We need the upright wall that carries one side of a lifting robot's linkage, 600 a year, left and right alike. Lengths run rearward from the deck's axis, heights from the floor.

- Base plate's top: 34.5. Cross walls, 9.5 thick: -290 and 215.
- Two 20 mm lift journals: -55.5 and 164.5, 108 high, up to 6 kN each, acting 9 inside the wall's inner face. Flanges, 54 across: four M5 screws on a 38 mm circle.
- Covers rest on it at 194, fixed at -275, -110, 110 and 205.
- The lift plate comes down to 192.6 between -88 and 88. Its skirt crosses the wall at both, down to 148; it runs at 45 degrees there, and so takes up 82 to 94 on each side.
- A pin with a 22 mm head goes through at -32.5, 58 high.
- Cables cross at -260 to -135, 125 to 160 high, and at 145 to 184, 150 to 178 high.
- Cable tray screws, M5: -244 and 122, 180 high. Lift guides inside: at 0, 118 to 186 high.

The journals set the thickness. In 9.5 mm S355 plate, 6 kN on a 20 mm hole is 31 MPa. The load also tilts the journal: it acts 13.8 mm from the plate's middle, which makes 83 N m. Even if only the 34 mm of plate beside the hole and under the flange took that, it would bend at about 160 MPa, under half the yield strength, so one plain plate does without bosses. It is laser-cut and welded in. The journal holes are reamed after welding, because the two walls must line up and welding pulls them.

The wall runs from -303 to 228, about 8 mm past each cross wall, which gives the fillet welds a ledge. Its top is at 194 for the covers, with M5 threads 12 deep in the edge. Between the skirt's crossings the top drops to 187, 5.6 under the lift plate. Two slots 25 wide go down to 143, 5 below the skirt.

The cable windows are 140 x 40 and 52 x 34 with round corners, larger than the bundles so that rubber edging fits. A 26 mm hole lets the headed pin through. One more window, 90 x 60, takes out about 0.4 kg.

The part in CadQuery (millimetres):

```python
"""Side wall, drawn lying flat: x runs rearward from the deck's axis, y up from the floor, z through the plate."""

import math
import cadquery as cq

PLATE = 9.53
ROOF_Z = 197
SKIN = 3
CLEARANCE = 25
BED = CLEARANCE + PLATE
WALL_X = (-303, 228)
WALL_TOP = ROOF_Z - SKIN
COVER_X = {-1: (-275, -110), 1: (110, 205)}
DUCT_X = -61
DUCT_SCREW_Z = 180
DUCT_PITCH = 366
WALL_SLOT = (88.5, 25, 143)
STROKE = 50
ARM = 60
DOWN_ARM = 55
SHAFT_Z = 108
LUG_X = 110
STUB_CIRCLE = 19
PIVOT = 20
SIDES = (-1, 1)  # left and right, or front and rear


def polar(r, a):
    return cq.Vector(r * math.cos(math.radians(a)), r * math.sin(math.radians(a)), 0)


SWING = math.degrees(math.asin(STROKE / 2 / ARM))
TIPS = [cq.Vector(s * LUG_X, SHAFT_Z - STROKE / 2, 0) for s in SIDES]
SHAFTS = [tip + polar(ARM, SWING) for tip in TIPS]
KNEES = [shaft + polar(DOWN_ARM, SWING - 90) for shaft in SHAFTS]

STUB_SCREWS = [shaft + polar(STUB_CIRCLE, 45 + 90 * k) for shaft in SHAFTS for k in range(4)]
DUCT_SCREWS = [cq.Vector(DUCT_X + s * DUCT_PITCH / 2, DUCT_SCREW_Z, 0) for s in SIDES]
CABLE_WINDOWS = [((-198, 142), (140, 40, 16)), ((SHAFTS[1].x, 164), (52, 34, 12))]  # middle; length, height, corner


def window(middle, length, height, corner):
    return (
        cq.Workplane("XY")
        .center(*middle)
        .rect(length, height)
        .extrude(PLATE)
        .edges("|Z")
        .fillet(corner)
    )


part = (
    cq.Workplane("XY", origin=(WALL_X[0], BED, 0))
    .box(WALL_X[1] - WALL_X[0], WALL_TOP - BED, PLATE, centered=False)
    .edges("|Z and >Y")
    .fillet(10)
)

x, width, floor = WALL_SLOT
part = part.cut(cq.Workplane("XY").center(0, WALL_TOP).rect(2 * x, 14).extrude(PLATE))  # under the lift plate
for s in SIDES:
    part = part.cut(window((s * x, WALL_TOP), width, 2 * (WALL_TOP - floor), 8))  # the lift's skirt crosses the wall here
for middle, size in CABLE_WINDOWS:
    part = part.cut(window(middle, *size))
part = part.cut(window((70, 85), 90, 60, 20))

part = (
    part.faces(">Z")
    .workplane(origin=(0, 0, PLATE))
    .pushPoints([KNEES[0]])
    .hole(2 * 13)  # the rod's pin goes in here
    .faces(">Z")
    .workplane(origin=(0, 0, PLATE))
    .pushPoints(SHAFTS)
    .cskHole(PIVOT, PIVOT + 1, 90)
    .faces(">Z")
    .workplane(origin=(0, 0, PLATE))
    .pushPoints(STUB_SCREWS + DUCT_SCREWS)
    .hole(5)
)

# M5 tapped 12 deep into the top edge, for the covers
cover_hole = (
    cq.Workplane("XY", origin=(0, WALL_TOP, PLATE / 2))
    .polyline([(0, 0), (2.5, 0), (2.5, -12), (2.1, -12), (2.1, -14.4), (0, -14.4 - 0.3 * 4.2)])
    .close()
    .revolve(360, (0, 0, 0), (0, 1, 0))
)
for end in SIDES:
    for cover_x in COVER_X[end]:
        part = part.cut(cover_hole.translate((cover_x, 0, 0)))

result = part
```
